Both legs of a walking toy robot swing on one axle, 7° each way, about once a second. It does not turn itself.

Measured from the robot's middle, the gear case holds it out to 15 mm on each side. A leg's hub follows from 15.3 to 27.2 mm. Ribs in the trunk, from 28.4 to 30.6 mm, support the ends. The bores and notches will be made to your diameter. Each hub must be kept from sliding outward, by something that the line can fit by hand after the leg is on.

The hard case is a 40 N tug on a foot, 121 mm below the axle, while the drive holds the leg 18 mm above it. That puts 40 × 139/18 = 309 N on the axle, about 20 mm from the middle. It must not stay bent. Dry indoor use, 60,000 a year.

I treat each side as a short beam between the gear case at 15 mm and the rib at 28.4 mm. With 309 N at 20 mm, the bending moment is 309 × 5 × 8.4/13.4 = 970 N mm. A 3 mm axle would see 365 MPa and might stay bent. At 4 mm the stress is 154 MPa, which drawn low-carbon steel takes.

The axle is 60 mm long, so each end reaches 1.6 mm into its rib. At this volume a plain pin is cheapest cut and headed from C10C wire, with a 0.3 mm chamfer at both ends to enter the bores.

For the legs I use standard DIN 6799 clips, which push on from the side. Their two grooves are rolled, 3.2 mm in diameter and 0.65 mm wide, and start 27.3 mm from the middle, just outside the hubs. They lie close to the ribs, where the bending moment has nearly gone, so the smaller diameter does no harm.

The model, in FreeCAD:

```python
"""Hip axle, along z. One end is at z = 0, and the robot's middle at z = 30."""

import FreeCAD as App
import Part
from FreeCAD import Vector

HIP_AXLE_D = 4
HIP_AXLE_L = 60
SHAFT_LEAD = 0.3
CLIP_X = 27.3
CLIP_GROOVE = 3.2
CLIP_T = 0.6


def post(at, d, low, high):
    """A round post along z, d across."""
    return Part.makeCylinder(d / 2, high - low, Vector(*at, low))


def steel_pin(d, length, lead=SHAFT_LEAD):
    pin = Part.makeCylinder(d / 2, length)
    return pin.makeChamfer(lead, [e for e in pin.Edges if isinstance(e.Curve, Part.Circle)])


def clip_grooves():
    return [(low := HIP_AXLE_L / 2 + way * (CLIP_X + CLIP_T / 2) - CLIP_T / 2 - 0.025, low + CLIP_T + 0.05) for way in (-1, 1)]


axle = steel_pin(HIP_AXLE_D, HIP_AXLE_L)
axle = axle.cut([post((0, 0), HIP_AXLE_D + 1, *span).cut(post((0, 0), CLIP_GROOVE, *span)) for span in clip_grooves()])

result = axle.removeSplitter()
Part.show(result)
```
